An M8 x 12 grub screw clamps fine-stranded wire of 13 to 21 mm² in a brass terminal; this part keeps the screw's point off the strands, and has to lift clear again when the screw is backed out, whichever way up the terminal lies. From the axis and rear face of the 15.875 mm terminal, the wire bore is 9.5 mm wide and 25 deep, set 1.9 mm away from the screw, which crosses 11 mm in and, backed out, reaches from 1.5 to 13.5 mm off the axis; a 4 mm hex key turns it from outside. The surrounding cover leaves a slot 8.7 mm wide, out to 15 mm from the axis, and a groove 6.9 mm wide from 0.2 to 1.36 mm behind the terminal. Each connector has five, so 100,000 a year.

A loose plate would protect the strands but drop into the wire's way once the screw is backed out. I bend it as a stirrup that holds the screw at both ends, stamped from 0.76 mm DC01 and zinc plated.

The tongue reaches 22 mm into the bore, 11 mm to each side of the screw, so the pressure is centred. It is 6.5 mm wide, because the bore is only 6.7 mm wide at the tongue's upper face. Below it, 4.75 + 1.9 + 0.7 = 7.35 mm stays open for the wire.

The eye stands 12.2 mm above the tongue. That clears the 12 mm screw by 0.2, so the stirrup slides on from behind and needs no closing. The 5.2 mm hole passes the key, 4.6 mm over its corners, but not the screw, which therefore lifts the plate.

The eye meets the terminal after 5.7 mm of travel. Only 1.6 mm is then left under the tongue, so the wire is always clamped first.

The part in CadQuery (millimetres):

```python
"""Pressure plate. A stirrup round the terminal screw: the tip presses the plate on the wire, and the top lifts it again by the eye.

X runs from the terminal's axis out along the screw; Z runs backward, with the terminal's rear face at 107.
"""

import cadquery as cq

END_PLAY = 0.2
TERMINAL_END = 107
TERMINAL_SCREW_LENGTH = 12
TERMINAL_SCREW_Z = 96
PLATE_T, PLATE_WIDTH, PLATE_X, PLATE_TIP, EYE_D, EYE_HOLE = 0.76, 6.5, 0.7, 85, 8.2, 5.2
EYE_X, PLATE_BACK = PLATE_X + PLATE_T + TERMINAL_SCREW_LENGTH + END_PLAY, TERMINAL_END + 2 * END_PLAY

top, back = EYE_X + PLATE_T, PLATE_BACK + PLATE_T
plate = (
    cq.Workplane("XZ")
    .moveTo(PLATE_X, PLATE_TIP)
    .lineTo(PLATE_X + PLATE_T, PLATE_TIP)
    .lineTo(PLATE_X + PLATE_T, PLATE_BACK - PLATE_T)
    .tangentArcPoint((PLATE_T, PLATE_T))
    .lineTo(EYE_X - PLATE_T, PLATE_BACK)
    .tangentArcPoint((PLATE_T, -PLATE_T))
    .lineTo(EYE_X, TERMINAL_SCREW_Z)
    .lineTo(top, TERMINAL_SCREW_Z)
    .lineTo(top, back - 2 * PLATE_T)
    .tangentArcPoint((-2 * PLATE_T, 2 * PLATE_T))
    .lineTo(PLATE_X + 2 * PLATE_T, back)
    .tangentArcPoint((-2 * PLATE_T, -2 * PLATE_T))
    .close()
    .extrude(PLATE_WIDTH / 2, both=True)
)

# The eye lets the key through
eye = cq.Workplane("YZ", origin=(EYE_X, 0, TERMINAL_SCREW_Z))
plate = plate.union(eye.circle(EYE_D / 2).extrude(PLATE_T))
plate = plate.cut(eye.circle(EYE_HOLE / 2).extrude(PLATE_T))

result = plate
```
